The elbow of a 50 kg lift assist hangs between two side plates; design that plate, 120 a year. Take the upper pivot's axis as datum. The second pivot lies 145 mm below. Each pivot has a cap with a 35 mm spigot, a 72 mm rim and four M6 screws on a 26 mm radius.

An upright bearing housing stands 145 mm in front, with flats from 67 mm below to 41 mm above the datum. Round its axis turns a brake disc of 115 mm radius, whose underside is 39 mm up. A brake shelf joins 205 mm in front, 15 to 21 mm up. A stop bridge rests 57 mm up, from 3 to 33 mm behind the datum, and takes blows of 6.5 kN, mostly sideways and 67 mm up. Each pivot pulls on each plate with up to about 7 kN.

The pivots' pull stresses the plate little. Beside the 35 mm bore an 84 mm wide ear leaves 49 mm of metal; at 15 mm thickness, 7 kN gives 10 MPa. The stop's blow asks more, as it bends the horns of both plates across their thickness. Each horn takes half, 3.25 kN, at up to 41 mm above its root: 133 N m on a section 30 mm wide and 15 mm thick, or 118 MPa, half of what S235 yields at. So S235 will do, but the thickness must stay: at 10 mm the horn would yield. It also gives stiffness, and thread length for the M6 screws.

The outline follows the neighbours. Ears of 42 mm radius leave 6 mm round the cap's rim. The front part covers the housing's flat down to its foot, for a long weld, and ends at 205 mm, where the shelf is welded on. There the top edge stays at 30 mm, 9 mm under the turning disc. Behind the disc the upper ear rises to 42 mm, and a horn, 30 mm wide, to 57 mm to carry the stop bridge.

All this is one laser cut. The pivot bores must line up across both plates, so they are reamed together after welding. The model shows them finished at 35 mm; the laser cuts them to 34 mm, to leave metal for the reamer. Paint follows, with the bores masked.

The model, in build123d:

```python
"""Elbow cheek."""

import math
from functools import cache
from build123d import *

PIVOT_GAP = 145
ELBOW_OUT = 145
CHEEK_T = 15
CAP_PILOT = 35
CAP_SCREW_R = 26
CAP_SCREWS = 4
ELBOW_FOOT = -67
ELBOW_CHEEK_TOP = 30
ELBOW_FRONT = 60
ELBOW_EAR_R = 42
BRIDGE_Z = 57
BRIDGE_X = (148, 178)
UNDER = (Align.CENTER, Align.CENTER, Align.MAX)
HERE = Location()


def sin(degrees):
    return math.sin(math.radians(degrees))


def cos(degrees):
    return math.cos(math.radians(degrees))


def up(z):
    return Pos(0, 0, z)


def spokes(turns, r, z=0):
    return [Rot(0, 0, turn) * Pos(r, 0, z) for turn in turns]


def ring(count, r, z=0, start=0):
    return spokes([start + 360 * k / count for k in range(count)], r, z)


def on(frames, places):
    """Each of the places in each of the frames."""
    frames, places = ([p] if isinstance(p, Location) else p for p in (frames, places))
    return [frame * place for frame in frames for place in places]


def drill(places, d, depth):
    """Holes that go down from each place."""
    with Locations(*on(places, HERE)):
        Cylinder(d / 2, depth, align=UNDER, mode=Mode.SUBTRACT)


CAP_HOLES = ring(CAP_SCREWS, CAP_SCREW_R, start=45)


def cap_seats():
    """The two pivots of a cheek, the upper one at its origin."""
    pivots = [up(CHEEK_T), Pos(0, -PIVOT_GAP, CHEEK_T)]
    drill(pivots, CAP_PILOT, CHEEK_T)
    drill(on(pivots, CAP_HOLES), 6, CHEEK_T)


@cache
def make_elbow_cheek():
    front = -ELBOW_OUT - ELBOW_FRONT
    with BuildPart() as cheek:
        with BuildSketch():
            Polygon((front, ELBOW_CHEEK_TOP), (front, ELBOW_FOOT), (-ELBOW_OUT / 2, ELBOW_FOOT), (-ELBOW_EAR_R * cos(20), -PIVOT_GAP - ELBOW_EAR_R * sin(20)), (0, -PIVOT_GAP), (0, ELBOW_CHEEK_TOP), align=None)
            with Locations((0, -PIVOT_GAP / 2)):
                SlotCenterToCenter(PIVOT_GAP, 2 * ELBOW_EAR_R, rotation=90)
            with Locations((BRIDGE_X[0] - ELBOW_OUT, 0)):
                Rectangle(BRIDGE_X[1] - BRIDGE_X[0], BRIDGE_Z, align=Align.MIN)  # the horn under the stop bridge
        extrude(amount=CHEEK_T)
        cap_seats()
    return cheek.part


result = make_elbow_cheek()
```
